This part carries the rate lever of a towed spreader on its frame. The datum is the lever's pivot, an M12 bolt, on the face towards the lever; x runs forward and y up. Above it passes a 50 mm frame tube, bent at 125 mm radius, with its axis 3 mm behind the pivot. The tube's underside is 93 mm up at the datum face and falls away behind it at 33 degrees. A 56 mm friction washer bears round the pivot. The lever, 25 mm wide, swings from 9 degrees above x (open) to 34 degrees (shut), and its first 20.5 degrees need six marks. An M8 shut-stop bolt in a 16 mm spacer, which the lever meets, sits at 80 mm radius and 48.9 degrees. A lug for the rate screw, 20 mm wide, needs a seat 53 mm below the shut lever's centre line, centred 70 mm along it. A hand may push 80 N in any direction, 600 mm from the pivot. It lives outdoors; 600 a year.

One flat plate can reach all these points, so I laser cut it from 8 mm S235, weld it to the tube and coat it with the frame.

The top is a slot 52 mm wide and 38 mm deep that straddles the tube. A close slot of 50.1 mm wouldn't go on every tube: the tube may be up to 0.5 mm over size and its bend can widen it by about 1 mm more, to 51.5 mm. As the slot is too loose to place the plate, the welding jig centres it on the tube, and the fillets bridge the gap, 1 mm a side on a tube of 50 mm. The plate is 70 mm wide at the top, which leaves prongs with 9 mm tips. A sideways push of 80 N at 600 mm twists the 90 mm neck below with 48 N m, about 25 MPa.

In front, the lower edge runs parallel to the shut lever, 53 mm below its centre line, and gives the lug a straight seat square to the rate screw. The front edge is an arc of 103 mm radius. Its six marks are notches 3 mm deep, 4.1 degrees apart, read at the lever's upper edge; paint can't fill them as it would an engraved line. The bolt holes are 12.5 and 9 mm.

The model, in CadQuery:

```python
"""Quadrant. Hangs from the bend of the frame tube; carries the lever's pivot and both stops. Its scale is notched, so that paint can't fill it."""

import math
import cadquery as cq

HEAVY = 8
CLEAR = {6: 6.6, 8: 9, 10: 11, 12: 12.5, 14: 14.5}  # bolt holes
TUBE_D = 50
TUBE_BEND = 125
KNEE_Y = 297
CROWN_Y = 220
HOOP_H = 605
QUADRANT_Y, QUADRANT_R, QUADRANT_NECK, SADDLE_DEPTH = 165, 103, 70, 38
SADDLE_W = 52  # the tube may be 0.5 over size, and its bend widens it by about 1; the jig centres the plate
LEVER_X, LEVER_H, LEVER_RISE, LEVER_SWING = 3, 470, 9, 25
LEVER_W = 25
SHUT_R = 80
SPACER_D = 16
STOP_R = 70
STOP_LUG_DOWN = 53
TICKS, TICK_SWING, TICK_W, TICK_DEPTH = 6, 20.5, 3, 3  # from fully open to just shut, read at the lever's upper edge


def tan(angle):
    return math.tan(math.radians(angle))


def polar(radius, angle):
    return radius * math.cos(math.radians(angle)), radius * math.sin(math.radians(angle))


def at(place, *point):
    return (place * cq.Location(cq.Vector(*point))).toTuple()[0][:2]


SHUT = cq.Location((0, 0, 0), (0, 0, 1), LEVER_RISE + LEVER_SWING)  # x along the shut lever, on the quadrant
SHUT_STOP = LEVER_RISE + LEVER_SWING + math.degrees(math.asin((LEVER_W + SPACER_D) / 2 / SHUT_R))

bend_y = CROWN_Y - TUBE_BEND * tan(45 - math.degrees(math.atan2(KNEE_Y - CROWN_Y, HOOP_H)) / 2)
saddle = HOOP_H - TUBE_BEND + math.sqrt((TUBE_BEND - TUBE_D / 2) ** 2 - (QUADRANT_Y + HEAVY - bend_y) ** 2) - LEVER_H
rear, front, top = -QUADRANT_NECK / 2 - LEVER_X, QUADRANT_NECK / 2 - LEVER_X, saddle + SADDLE_DEPTH
heel, first = (at(SHUT, x, -STOP_LUG_DOWN) for x in (STOP_R / 4, math.sqrt(QUADRANT_R**2 - STOP_LUG_DOWN**2)))
last = polar(QUADRANT_R, SHUT_STOP + 12)

quadrant = (
    cq.Workplane("XY", origin=(0, 0, -HEAVY))
    .polyline([last, (front, top), (rear, top), (rear, heel[1]), heel, first])
    .threePointArc(polar(QUADRANT_R, LEVER_RISE + LEVER_SWING), last)
    .close()
    .extrude(HEAVY)
    .edges("|Z")
    .edges("<Y")
    .fillet(12)
)
quadrant = quadrant.cut(
    cq.Workplane("XY", origin=(0, 0, -HEAVY))
    .moveTo(-LEVER_X, saddle + TUBE_D)
    .slot2D(2 * TUBE_D, SADDLE_W, 90)
    .moveTo(0, 0)
    .circle(CLEAR[12] / 2)
    .moveTo(*polar(SHUT_R, SHUT_STOP))
    .circle(CLEAR[8] / 2)
    .extrude(HEAVY)
)

tick = (
    cq.Workplane("XY", origin=(0, 0, -HEAVY))
    .polyline([(-TICK_DEPTH, 0), (TICK_DEPTH, -TICK_W), (TICK_DEPTH, TICK_W)])
    .close()
    .extrude(HEAVY)
)
ticks = (
    cq.Workplane("XY")
    .polarArray(QUADRANT_R, LEVER_RISE + math.degrees(math.asin(LEVER_W / 2 / QUADRANT_R)), TICK_SWING, TICKS)
    .eachpoint(lambda place: tick.val().moved(place))
)

result = quadrant.cut(ticks)
```
